- Takes the charging motor's torque into a breaker's camshaft, through a pawl carried on a gear that runs freely on the same shaft.
- The pawl must engage at one shaft angle only, because a fixed stop lifts it out 187° later.
- Seen from the front with the closing spring discharged and the shaft's flats level, the pawl drives clockwise. Its nose meets the wheel at 30° above the right-hand horizontal, with a radial face that reaches in to 26 mm from the axis. The rest of the pawl clears a 30.5 mm radius.
- Pawl thickness: 5 mm.
- Shaft: 19.95 mm diameter, flats 14.95 mm across.
- When the closing spring throws the shaft ahead, the wheel must slip past the pawl.
- Torque: 26 N m in normal charging, 60 N m if the motor stalls.
- 10,000 cycles, unvisited for ten years.
- 2,000 a year.

One tooth gives one engagement angle, so the wheel is a plain disc of 60 mm diameter with a single notch. Anywhere else the pawl slides on the rim.

The notch is 4 mm deep, down to the 26 mm radius that the nose reaches. Its driving face is radial and stands at 29.4°, 0.6° short of the pawl, so the nose has about 0.3 mm to drop in. From the root the notch slopes back to the rim over 15°; when the shaft runs ahead, that slope lifts the pawl out.

A stalled motor loads the face with 60 N m / 0.028 m = 2,140 N. In the bore, the same torque presses the ends of the two flats, each 13.2 x 6 mm, with 60 N m / 174 mm³ = 345 MPa. Mild steel would yield at 235 MPa, so the wheel is 16MnCr5, case hardened, which also resists wear from the sliding pawl.

At 2,000 a year the outline is laser cut, and the flats are broached before hardening. The thickness covers the 5 mm pawl with 0.5 mm on each side.

The two flats let the wheel go on the shaft in four ways, and only one charges the spring. Half a turn out, the pawl drives for just 187° - 180° = 7° before the stop lifts it; back to front, it slips over the notch. A plain wheel would show nothing of this, so the laser also engraves a spot in the front face, 5 mm wide, 0.3 mm deep and 20 mm from the axis. It is sunk, so the face still seats flat. The wheel is on the right way when the spot is in front and on the same side as the crank pin that the closing spring pulls; the notch then stands away from that pin. The flats still allow the other three ways, so the assembly drawing must give this rule.

The model, in build123d:

```python
"""Drive wheel. With one tooth, the motor's pawl always meets its lifter at the same angle of the camshaft."""

import functools
import math
from build123d import *

def polar(radius, angle, about=(0, 0)):
    return (about[0] + radius * math.cos(math.radians(angle)), about[1] + radius * math.sin(math.radians(angle)))


JOURNAL_D = 20
JOURNAL_FLATS = 15
RATCHET_R = 30
RATCHET_ROOT = 26
RATCHET_PITCH = 15
RATCHET_T = 6
RATCHET_LASH = 0.6
PAWL_ANGLES = [45, 30, 75]
FRONT_SPOT = (5, 0.3, 20)  # wide, deep, from the axis


def keyed_hole(d, flats):
    """The hole that takes torque from a shaft with two flats."""
    with BuildSketch() as sketch:
        Circle(d / 2)
        Rectangle(d + 1, flats, mode=Mode.INTERSECT)
    return sketch.sketch


@functools.cache
def ratchet_wheel(first, count):
    """So many teeth from the angle first on; the rest of the rim is a plain land."""
    corners = [(polar(r, first + k * RATCHET_PITCH), edge) for k in range(count) for r, edge in ((RATCHET_R, 0.3), (RATCHET_ROOT, 0.5))]
    land = first + count * RATCHET_PITCH
    with BuildPart() as wheel:
        with BuildSketch() as plan:
            with BuildLine():
                Polyline(*[at for at, _ in corners], polar(RATCHET_R, land))
                CenterArc((0, 0), RATCHET_R, land, 360 + first - land)
            make_face()
            for at, edge in corners:
                fillet(plan.vertices().sort_by_distance((*at, 0))[0], edge)
            add(keyed_hole(JOURNAL_D, JOURNAL_FLATS), mode=Mode.SUBTRACT)
        extrude(amount=RATCHET_T)
    return wheel.part


def make_drive_wheel():
    """The spot goes to the front, on the side of the closing spring's crank pin."""
    wide, deep, out = FRONT_SPOT
    with BuildPart() as wheel:
        add(ratchet_wheel(PAWL_ANGLES[1] - RATCHET_LASH, 1))
        with Locations((-out, 0, RATCHET_T)):
            Cylinder(wide / 2, 2 * deep, mode=Mode.SUBTRACT)  # engraved by the laser
    return wheel.part


result = make_drive_wheel()
```
